- Datum: main shaft's axis, z from the floor, mm. 200,000 a year.
- Closes the top of a robot vacuum's greased gearbox and carries two meshing belt gears on top.
- Base: joint at z 43.4; screws at (−15, −16), (30, −3.6), (30, −32.2); locating hole 2.1 at (−6, −23.5).
- Main shaft: 3.5 diameter, top z 48.9, gear hub up to z 43.6. A gear is later pressed onto its lower end with the box shut.
- Lay shaft at (6, −10.4): 3.0 diameter from z 45.4 to 49.3, wheel below it.
- Belt gears: undersides z 49.3, one on the lay shaft, one on a 1.8 knurled pin at (−6, −10.4), pin's foot z 43.6.
- Belts pass overhead at z 52.8.
- Motor along x at y −17.9, z 43.4: can 20.1 × 15.1 × 25 from x 14.5, nose 6.15, end cap 10; tags on top at x 37.

Two heights govern this cover: the belt gears want a low roof, the motor a high one. So the roof steps from z 48.9 over the gears to 52.3 over the motor, which still passes 0.5 mm under the belts.

It is moulded in acetal, so the steel shafts run straight in it. The main shaft has a 3.65 mm bore, 5 mm long. I leave it open at the top, so that an anvil can back the shaft while the lower gear is pressed on. The lay shaft's bore is 3.15 mm. Both bosses end 0.3 mm above the gears below them.

The fixed pin sits in a blind 1.78 mm bore with 5.5 mm of grip. A moulded peg finds the base, and a notch matching the base's closes round the motor's nose. A slot in the high roof and the end wall frees the tags and leads, and the cavity forms it without a slide. It is 12 mm wide and runs down to the joint, so the cover leaves the 10 mm end cap free: the base's notch carries that from below, and the high roof keeps the can down.

The model, in build123d:

```python
"""Gearbox cover."""

import functools
from math import cos, radians, sin, sqrt, tan
from build123d import *

ADD = Mode.ADD
CUT = Mode.SUBTRACT
THIN = 1.5
DRAFT = 0.6
BOSS_D = 5.4
CLEAR_D = 2.9
KNURL_FIT = 0.02
LEAD_IN = 0.25  # chamfer at the mouth of a bore
ROOF = 34.5
SHAFT_D = 3.5
STEP_UP = 1.0
MODULE = 0.5
WHEEL_TEETH = 20
PINION_TEETH = 12
MAIN_TEETH = 36
PULLEY_TEETH = 24
WORM_PITCH_D = 5.0
LAY_D = 2.0
GEAR_PIN_D = 1.8
LAY_X = MODULE * PULLEY_TEETH / 2
LAY_Y = -sqrt((MODULE * (PINION_TEETH + MAIN_TEETH) / 2) ** 2 - LAY_X**2)
WORM_Y = LAY_Y - (MODULE * WHEEL_TEETH + WORM_PITCH_D) / 2
MOTOR_D = 20.1
MOTOR_FLAT = 15.1
MOTOR_L = 25.0
MOTOR_X = 14.5
NOSE_D = 6.15
NOSE_L = 1.7
END_CAP_D = 10.0
MOTOR_PLAY = 0.1
TAG_BACK = 22.5
TAG_Y = 4.0
BOX_SKIN = 1.3
BOX_FLOOR = ROOF + BOX_SKIN
SPLIT_Z = BOX_FLOOR + (MOTOR_FLAT + MOTOR_PLAY) / 2
BOX_CEILING = SPLIT_Z + 4
GEAR_TOP = SPLIT_Z + 2
BOX_SCREWS = [(-15.0, -16.0), (30.0, -3.6), (30.0, -32.2)]
BOX_DOWEL, EAR_T = (-6.0, -23.5), 1.6
BOX_TOP, MOTOR_ROOM = BOX_CEILING + THIN, 2 * SPLIT_Z - BOX_FLOOR
BELT_Z = 53.6
PULLEY_W = 3.6
PULLEY_TOP = BELT_Z + PULLEY_W / 2
PAIR_Z = (BOX_TOP + 0.4, BELT_Z - 1.2)  # the teeth of the two pulley gears, under their belt grooves
GEAR_PIN_Z = (SPLIT_Z + 0.2, PULLEY_TOP + 0.2)


def lean(height, angle=DRAFT):
    """How far a drafted wall draws in over its height."""
    return height * tan(radians(angle))


def polar(r, angle, x=0.0, y=0.0):
    return x + r * cos(radians(angle)), y + r * sin(radians(angle))


def pad(w, l, r=0.0, at=((0, 0),), turn=0.0):
    """Rectangles, with round corners if r is given."""
    with BuildSketch() as sketch:
        with Locations(*at):
            RectangleRounded(w, l, r, rotation=turn) if r else Rectangle(w, l, rotation=turn)
    return sketch.sketch


def span(x0, x1, y0, y1, r=0.0):
    return pad(abs(x1 - x0), abs(y1 - y0), r, [((x0 + x1) / 2, (y0 + y1) / 2)])


def drafted(sketch, z0, z1, angle=DRAFT, mode=ADD):
    """Extrudes a sketch from z0 to z1, drawn in toward z1."""
    start = Plane((0, 0, z0), x_dir=(1, 0, 0), z_dir=(0, 0, z1 - z0))
    solids = [Solid.extrude(Pos(0, 0, z0) * face, (0, 0, z1 - z0)) for face in sketch.faces()]
    if angle:
        solids = [s.draft([f for f in s.faces() if abs(f.normal_at().Z) < 0.5], start, angle) for s in solids]
    return add(solids, mode=mode)


def boss(d, z0, z1, at=((0, 0),), angle=DRAFT, mode=ADD):
    """Round bosses of diameter d at z0, drawn in toward z1."""
    h, planes = abs(z1 - z0), [Plane((x, y, z0), x_dir=(1, 0, 0), z_dir=(0, 0, z1 - z0)) for x, y in at]
    return add([Solid.make_cone(d / 2, d / 2 - lean(h, angle), h, p) if angle else Solid.make_cylinder(d / 2, h, p) for p in planes], mode=mode)


def hole(d, z0, z1, at=((0, 0),), angle=0.0):
    return boss(d, z0, z1, at, angle, CUT)


def lead_in(d, z, way, size=LEAD_IN, at=((0, 0),)):
    """Chamfers the mouth at z of a bore that runs up (way 1) or down (-1) from it."""
    return hole(d + 2 * size, z, z + way * (size + 0.1), at, 45)


def along_x(d, x0, x1, y, z, mode=ADD):
    return add(Solid.make_cylinder(d / 2, x1 - x0, Plane((x0, y, z), x_dir=(0, 1, 0), z_dir=(1, 0, 0))), mode=mode)


BOX_END = MOTOR_X + MOTOR_L + 0.1
BOX_SIDE = MOTOR_D / 2 + MOTOR_PLAY


def box_outline(grow=0.0):
    r = MODULE * MAIN_TEETH / 2 + 1.4
    with BuildSketch() as sketch:
        Circle(r + grow)
        with Locations((LAY_X, LAY_Y)):
            Circle(MODULE * WHEEL_TEETH / 2 + 0.9 + grow)
        add(span(-r - 0.4 - grow, BOX_END + grow, WORM_Y - BOX_SIDE - grow, WORM_Y + BOX_SIDE + grow, 0.6 + grow))
    return sketch.sketch


def motor_seats(z0):
    """The partition for the motor's nose and the notches for nose and end cap, in either half."""
    drafted(span(MOTOR_X - NOSE_L + 0.1, MOTOR_X - 0.2, WORM_Y - BOX_SIDE - 0.5, WORM_Y + BOX_SIDE + 0.5), z0, SPLIT_Z)
    along_x(NOSE_D + MOTOR_PLAY, MOTOR_X - 3, MOTOR_X + 1, WORM_Y, SPLIT_Z, CUT)
    along_x(END_CAP_D + 2 * MOTOR_PLAY, BOX_END - 1, BOX_END + 3, WORM_Y, SPLIT_Z, CUT)


def lugs(places, ways, d):
    """Round-nosed lugs that run from each place into the gearbox's wall."""
    with BuildSketch() as sketch:
        for (x, y), way in zip(places, ways):
            SlotCenterPoint(polar(2.6, way, x, y), (x, y), d)
    return sketch.sketch


def cover_body(grow, low, high, step_x):
    """Low over the gears, high over the motor."""
    with BuildPart() as body:
        drafted(box_outline(grow), SPLIT_Z, high)
        drafted(span(-BOX_END, step_x, -BOX_END, BOX_END), high + 1, low, 1, CUT)
    return body.part


def cover_room():
    return cover_body(0, BOX_CEILING, MOTOR_ROOM, MOTOR_X)


@functools.cache
def make_gearbox_cover():
    lay, pin, bearing = [(LAY_X, LAY_Y)], [(-LAY_X, LAY_Y)], PAIR_Z[0] - 0.2
    with BuildPart() as cover:
        add(cover_body(THIN, BOX_TOP, MOTOR_ROOM + BOX_SKIN, MOTOR_X - THIN))
        drafted(lugs(BOX_SCREWS, (0, 270, 90), BOSS_D), SPLIT_Z, SPLIT_Z + EAR_T, 2)
        add(cover_room(), mode=CUT)
        motor_seats(BOX_CEILING)
        drafted(span(MOTOR_X + TAG_BACK - 3, BOX_END + 4, WORM_Y - TAG_Y - 2, WORM_Y + TAG_Y + 2), MOTOR_ROOM + BOX_SKIN, SPLIT_Z, 1, CUT)  # for the motor's tags, leads and capacitor
        boss(SHAFT_D + 2.8, BOX_CEILING, SPLIT_Z + 0.5)
        boss(LAY_D + STEP_UP + 2.6, BOX_CEILING, GEAR_TOP + 0.3, lay)
        boss(LAY_D + 2.6, BOX_CEILING, GEAR_PIN_Z[0] - 1.2, pin)
        boss(LAY_D + 2.6, BOX_TOP, bearing, lay + pin)
        boss(3.4, BOX_CEILING, SPLIT_Z, [BOX_DOWEL])
        boss(2, SPLIT_Z, SPLIT_Z - 2.5, [BOX_DOWEL], 2)
        hole(SHAFT_D + 0.15, SPLIT_Z, BOX_TOP)  # open, so that an anvil can back the shaft while the mitre gear is pressed on
        lead_in(SHAFT_D + 0.15, SPLIT_Z + 0.5, 1)
        hole(LAY_D + STEP_UP + 0.15, GEAR_TOP, bearing, lay)
        lead_in(LAY_D + STEP_UP + 0.15, GEAR_TOP + 0.3, 1, at=lay)
        hole(GEAR_PIN_D - KNURL_FIT, GEAR_PIN_Z[0], bearing, pin)
        lead_in(GEAR_PIN_D - KNURL_FIT, bearing, -1, at=pin)
        hole(CLEAR_D, SPLIT_Z, SPLIT_Z + EAR_T, BOX_SCREWS)
    return cover.part


result = make_gearbox_cover()
```
